A target aircraft's fuel tank is also its fuselage: a smooth aluminium cylinder of 210 mm outside radius and 4 mm wall, whose skin spans 360 mm between two inner frames. It needs local stiffening on the outside there against knocks, over the whole exposed arc, which ends on each side at the edge of a belly fairing 56° from the bottom, measured about the tank's axis. The part lies in the airstream at up to Mach 0.7 and in salt air, hands pass over it in daily handling, and 20 are needed a year.

Stiffness is wanted with little height in the airstream, so this is a flat strap, cut by laser and rolled to the tank's radius. 5052 matches the tank, which avoids a galvanic pair in salt air.

At 1.5 mm it brings the wall from 4 to 5.5 mm where it is bonded on. Bending stiffness goes with the cube: (5.5 / 4)³ = 2.6 times. It is 70 mm wide, about a fifth of the span between the frames.

The inner radius is 210.15 mm, which leaves 0.15 mm for epoxy. The strap sweeps 247.6°, so each end stops 0.2°, or 0.7 mm, short of the fairing and doesn't ride up on it. It is plain, with no holes that could lead into the tank. All outer edges are broken by 0.3 mm for the hands that meet them.

CAD program (FreeCAD, mm):

```python
"""Tank band."""

import math

import FreeCAD as App
import Part
from FreeCAD import Vector

AFT = Vector(0, 1, 0)
BOND = 0.15  # epoxy line
EDGE_BREAK = 0.3
RADIUS = 210
BAND_SECTION = (70, 1.5)
SADDLE_LIP = (51, 56)


def polar(radius, angle):
    """The point that lies so many degrees clockwise from the top."""
    return Vector(radius * math.sin(math.radians(angle)), 0, radius * math.cos(math.radians(angle)))


def break_outline(sheet):
    """All round the outside of a rolled sheet."""
    outside = max(sheet.Faces, key=lambda face: face.Area)
    return sheet.makeChamfer(EDGE_BREAK, outside.OuterWire.Edges)


BAND_SWEEP = 360 - 2 * (SADDLE_LIP[1] + 0.2)


def make_tank_band():
    """It runs over the top, from one lip of the belly fairing (the saddle) to the other."""
    width, thickness = BAND_SECTION
    inner = RADIUS + BOND
    outer = inner + thickness
    end = BAND_SWEEP / 2
    profile = Part.Wire([
        Part.Arc(polar(outer, -end), polar(outer, 0), polar(outer, end)).toShape(),
        Part.LineSegment(polar(outer, end), polar(inner, end)).toShape(),
        Part.Arc(polar(inner, end), polar(inner, 0), polar(inner, -end)).toShape(),
        Part.LineSegment(polar(inner, -end), polar(outer, -end)).toShape(),
    ])
    band = Part.Face(profile).extrude(AFT * width)
    return break_outline(band)


result = make_tank_band()
Part.show(result)
```
